Two underwater cameras a year each need a part that holds a 74 mm acrylic window, with a 6 mm flange, onto the housing behind it. Four M3 x 16 socket screws on a 64 mm circle at 45 degrees pass through part and window and should reach about 6 mm into the housing; water pressure seats the window, so the screws only resist handling and slight pressure from inside. The lens lies on the axis, 22 mm behind the window's outer face, and needs a free cone of at least 75 degrees, drawn straight; the camera knocks against quay walls and is used in salt water. One of the two looks ahead, the other straight down.

Screw heads directly on acrylic would load it at four points and could start cracks. A stiff metal ring spreads their force. I turn it from 6061-T6 and anodise it black, against salt and stray reflections.

The ring matches the window at 74 mm and is 8 mm thick. Counterbores 6 mm wide and 4 deep sink the 3 mm heads by 1 mm, out of the way of knocks. The 4 mm left below them, with the window's 6, gives the screws 6 mm in the housing.

The opening decides the view. A straight 44 mm bore would end 30 mm from the lens and pass only 2 × atan(22/30) = 73 degrees. So the bore flares to 52 mm at the front, which gives 82 degrees and still leaves 3 mm of metal beside the counterbores.

On the camera that looks down, a closed ring would be an inverted cup and trap up to 8 mm of air under the window, right in the view. So four grooves cross its rear face, 6 mm wide and 3 deep, from bore to rim midway between the screws; they leave 5 mm of metal. Any bubble that still clings to the window is wiped off at launch.

The part in CadQuery (millimetres):

```python
"""Camera bezel."""

import math
import cadquery as cq

CLEAR = {3: 3.4, 4: 4.5, 5: 5.5, 6: 6.6}


def polar(r, angle, *z):
    return (r * math.cos(math.radians(angle)), r * math.sin(math.radians(angle)), *z)


def circle_of(r, count, start=0):
    return [polar(r, start + k * 360 / count) for k in range(count)]


CAMERA_D = 74
CAMERA_SCREWS = circle_of(32, 4, 45)
BEZEL_T = 8
BEZEL_BORE = 44
BEZEL_SEAT = 4
BEZEL_HEAD = 6
BEZEL_VENT = (6, 3)  # width and depth of the grooves that let air out from under the window

bezel = (
    cq.Workplane("XZ")
    .moveTo(BEZEL_BORE / 2, 0)
    .lineTo(CAMERA_D / 2, 0)
    .lineTo(CAMERA_D / 2, BEZEL_T - 2)
    .tangentArcPoint((CAMERA_D / 2 - 2, BEZEL_T), relative=False)
    .lineTo(BEZEL_BORE / 2 + 4, BEZEL_T)
    .lineTo(BEZEL_BORE / 2, 1)
    .close()
    .revolve(360, (0, 0), (0, 1))
)

bezel = (
    bezel.faces(">Z")
    .workplane(origin=(0, 0, BEZEL_T))
    .pushPoints(CAMERA_SCREWS)
    .cboreHole(CLEAR[3], BEZEL_HEAD, BEZEL_T - BEZEL_SEAT)
)

for angle in (0, 90):  # each cut makes two grooves
    groove = cq.Workplane("XY").box(CAMERA_D + 2, *BEZEL_VENT, centered=(True, True, False))
    bezel = bezel.cut(groove.rotate((0, 0, 0), (0, 0, 1), angle))

result = bezel
```
